A finger on top of a toy drone must work a small switch on the circuit board beneath. This part passes the push on and fills the hole in the shell.

Datum: hole centre, y toward the tail, z up from the switch's plunger. All in mm.
- Hole 10.6 across in a sloping shell 1.3 thick; outer skin about 4.3 up at the hole's centre, rising about 1 in 4 toward the tail.
- Switch: 1.6 N, travel 0.25.
- The shell offers a peg 1.8 across at y 13.5, on a seat 4.0 across that lies 0.45 under the shell's inner face.
- The part must not fall out, turn or rattle, and must return by itself.
- It carries the power sign and can be found by touch.
- 100,000 a year.

Return, retention and direction can all come from one springy tab, so the button is a single ABS moulding.

The cap is 10.2 mm across, 0.2 mm clear all round, and stands 0.2 mm proud for the finger. A flange 12.4 mm across sits behind the hole. The power sign is sunk 0.3 mm.

From the flange a tab 3 mm wide and 1.0 mm thick runs to an eye that is cemented on the shell's peg. A 2.2 mm stem ends 0.1 mm above the plunger, so the switch is not preloaded.

The full push is 0.35 mm. The tab bends between 6.2 and 11.3 mm from the finger: F = 3 x 575 x 0.35/(11.3³ – 6.2³) = 0.5 N, with EI = 575 N mm². With the switch, the finger needs about 2.1 N. The tab sees 0.5 x 11.3/0.5 = 11 MPa, low for ABS.

The model, in CadQuery:

```python
"""Power button. Its tab is cemented on a peg in the shell, which holds it captive and the right way round.

Drawn where it stands in the drone: the hole's centre is at x = 0, y = -29, and the top of the switch's plunger at z = 49.7.
"""

import math
import cadquery as cq

WALL = 1.2
DRAFT = 1.0
GLUE_GAP = 0.1
SHELL_WALL = 1.3
RELIEF = 0.3  # depth of the power sign
SKIN_FOOT = 26  # the skin runs down to here
SKIN_ROWS = [
    (-68, 23.6, 23.0, 32.5, 18.0, 42.0, 5.2),
    (-60, 24.2, 23.5, 35.5, 18.0, 45.2, 3.6),
    (-52, 24.8, 24.0, 39.5, 18.5, 48.0, 2.0),
    (-42, 25.2, 24.2, 43.0, 18.5, 50.8, 1.4),
    (-30, 25.2, 24.0, 45.5, 18.0, 53.8, 1.4),
    (-18, 25.0, 23.6, 47.0, 17.0, 56.8, 1.2),
    (-4, 24.8, 23.4, 47.5, 16.0, 58.2, 1.2),
    (14, 24.8, 23.6, 47.5, 16.0, 58.0, 1.3),
    (30, 25.2, 24.0, 46.5, 16.5, 56.8, 1.4),
    (44, 25.0, 23.8, 45.0, 16.5, 55.0, 1.6),
    (53, 23.8, 22.6, 43.0, 15.5, 53.4, 1.8),
    (58, 22.0, 20.8, 41.0, 14.0, 51.2, 1.8),
    (61, 19.8, 18.6, 38.0, 12.0, 47.0, 1.6),
    (62.5, 17.4, 16.4, 33.0, 10.5, 40.0, 1.4),
]
BUTTON_Y = -29
BUTTON_D = 10.2
BUTTON_PROUD = 0.2
BUTTON_PLAY, BUTTON_FLANGE, BUTTON_GAP = 0.5, 1.0, 0.1  # under the shell; flange and tab; over the switch
BUTTON_TAB_W, BUTTON_EYE_Y, BUTTON_EYE_D, BUTTON_PEG_D = 3, -15.5, 4.4, 1.8  # the button hangs in the shell on a springy tab
MAIN_BOARD_Z = 44.4
MAIN_BOARD_T = 1.0
SWITCH_H = 4.3


def smooth(rows, count, pace):
    """Rows at even steps on curves that pass through the given ones without overshoot; pace: the columns that measure a step."""
    steps = [math.hypot(*(b[i] - a[i] for i in pace)) for a, b in zip(rows, rows[1:])]
    rates = [[(v - u) / h for u, v in zip(a, b)] for a, b, h in zip(rows, rows[1:], steps)]
    tangents = [rates[0], *([2 * p * q / (p + q) if p * q > 0 else 0 for p, q in zip(a, b)] for a, b in zip(rates, rates[1:])), rates[-1]]
    out = []
    for i in range(count):
        s, k = i * sum(steps) / (count - 1), 0
        while k < len(steps) - 1 and s > steps[k]:
            s, k = s - steps[k], k + 1
        t, h = s / steps[k], steps[k]
        out.append([(1 + 2 * t) * (1 - t) ** 2 * a + t * (1 - t) ** 2 * h * p + t * t * (3 - 2 * t) * b + t * t * (t - 1) * h * q
                    for a, b, p, q in zip(rows[k], rows[k + 1], tangents[k], tangents[k + 1])])
    return out


def skin(inset=0.0):
    """The car body as a solid, inset all round."""
    rows, sections = smooth(SKIN_ROWS, 26, (0, 5)), []
    for k, (y, foot, side, side_z, crown, top, drop) in enumerate(rows):
        before, after = rows[max(k - 1, 0)], rows[min(k + 1, len(rows) - 1)]
        climb = math.atan2(after[5] - before[5], after[0] - before[0])
        y, top = y + inset * math.sin(climb), top - inset * math.cos(climb)
        foot, side, crown = foot - inset, side - inset, crown - 0.2 * inset
        side_z -= 0.1 * inset
        lean, fall = (foot - side) / (side_z - SKIN_FOOT), 2 * drop / crown
        run = (side - crown - lean * (top - drop - side_z)) / (1 - lean * fall)
        a = cq.Vector(crown, y, top - drop)
        b = cq.Vector(crown + run, y, top - drop - fall * run)
        c = cq.Vector(side, y, side_z)
        d = cq.Vector(foot, y, SKIN_FOOT - inset)
        ma, mb, mc, md = (cq.Vector(-p.x, p.y, p.z) for p in (a, b, c, d))
        sections.append(cq.Wire.assembleEdges([
            cq.Edge.makeBezier([ma, cq.Vector(0, y, top + drop), a]),
            cq.Edge.makeBezier([a, b, c]),
            cq.Edge.makeLine(c, d),
            cq.Edge.makeLine(d, md),
            cq.Edge.makeLine(md, mc),
            cq.Edge.makeBezier([mc, mb, ma]),
        ]))
    return cq.Solid.makeLoft(sections)


def lowered(by, inset=0.0):
    return cq.Workplane(obj=skin(inset).translate(cq.Vector(0, 0, -by)))


SWITCH_TOP = MAIN_BOARD_Z + MAIN_BOARD_T + SWITCH_H

cap = (
    cq.Workplane("XY", origin=(0, BUTTON_Y, 47))
    .circle(BUTTON_D / 2)
    .extrude(13)
    .intersect(lowered(-BUTTON_PROUD))
)

# flange, tab and eye
flange = (
    cq.Workplane("XY", origin=(0, 0, 47))
    .moveTo(0, (BUTTON_Y + BUTTON_EYE_Y) / 2)
    .rect(BUTTON_TAB_W, BUTTON_EYE_Y - BUTTON_Y)
    .extrude(13)
    .moveTo(0, BUTTON_Y)
    .circle(BUTTON_D / 2 + 1.1)
    .extrude(13)
    .moveTo(0, BUTTON_EYE_Y)
    .circle(BUTTON_EYE_D / 2)
    .extrude(13)
    .moveTo(0, BUTTON_EYE_Y)
    .circle((BUTTON_PEG_D + GLUE_GAP) / 2)
    .cutBlind(13)
    .intersect(lowered(BUTTON_PLAY, SHELL_WALL))
)

hollow = (
    cq.Workplane("XY", origin=(0, BUTTON_Y, 47))
    .circle(BUTTON_D / 2 - WALL)
    .extrude(13)
    .intersect(lowered(1.1))
)

plunger = (
    cq.Workplane("XY", origin=(0, BUTTON_Y, SWITCH_TOP + BUTTON_GAP))
    .circle(2.2 / 2)
    .extrude(3.8 - BUTTON_GAP, taper=-DRAFT)
)

# the power sign
sign = (
    cq.Workplane("XY", origin=(0, BUTTON_Y, 50))
    .circle(2.9)
    .circle(2.3)
    .extrude(8)
    .moveTo(0, -2.2)
    .rect(3.2, 2.4)
    .cutBlind(8)
    .moveTo(0, -2.2)
    .slot2D(2.8, 0.7, 90)
    .extrude(8)
    .cut(lowered(RELIEF - BUTTON_PROUD))
)

result = (
    cap.union(flange)
    .cut(lowered(BUTTON_PLAY + BUTTON_FLANGE, SHELL_WALL))
    .cut(hollow)
    .union(plunger)
    .cut(sign)
)
```
